- Keeps dust and water jets out between a terminal box and its lid.
- Datum: the centre of the joint plane.
- Box rim: 121 x 128.8 outside, on a wall 3 thick that is 120 x 127.7 outside. At each corner the wall is hollowed to radius 4.8 round a lid screw; the screws are on 116 x 123.4.
- Round each screw a peg 8.8 across at its foot stands on the rim, outside the sealed space.
- The pegs stop the lid 1.3 above the rim.
- Both faces are as cast, not machined.
- The lid comes off whenever an electrician works on the terminals, and goes back with the same seal.
- One in each motor, 30,000 a year.

As-cast faces are uneven, and four small screws can't press hard rubber flat between them. Closed-cell foam yields at low force and still keeps water out. At 2 mm free and 1.3 mm squeezed it is pressed by 35%, which leaves travel for the faces' waviness.

The seal is a closed band 4.2 mm wide. It covers the 3 mm wall and runs 1 mm further in, so a small error in placing it doesn't open a path. At the corners it passes inside the screws, following the hollowed wall, and clears the pegs by 0.2 mm. The screw holes therefore need no sealing.

It is self-adhesive and stuck to the lid, so it comes away with it and can't fall into the terminals. A steel-rule die cuts it from sheet.

CAD program (OpenSCAD, mm):

```openscad
// Lid gasket.

$fn = 96;

BOX_W = 120;
BOX_WALL = 3;
SLANT = 20;
EAR_PITCH = 116;
EAR_R = 6;
CORNER_R = 3;
FOAM_T = 2;
STRETCH = 1 / cos(SLANT);

// The walls of box or lid, scooped round the four screws.
module box_plan(inset, stretch = 1) {
    offset(r = CORNER_R) offset(delta = -CORNER_R)
        difference() {
            square([BOX_W - 2 * inset, BOX_W * stretch - 2 * inset], center = true);
            for (x = [-1, 1], y = [-1, 1])
                translate([x * EAR_PITCH / 2, y * EAR_PITCH * stretch / 2])
                    circle(r = EAR_R - 1.2 + inset);
        }
}

linear_extrude(height = FOAM_T)
    difference() {
        box_plan(-0.2, STRETCH);
        box_plan(BOX_WALL + 1, STRETCH);
    }
```
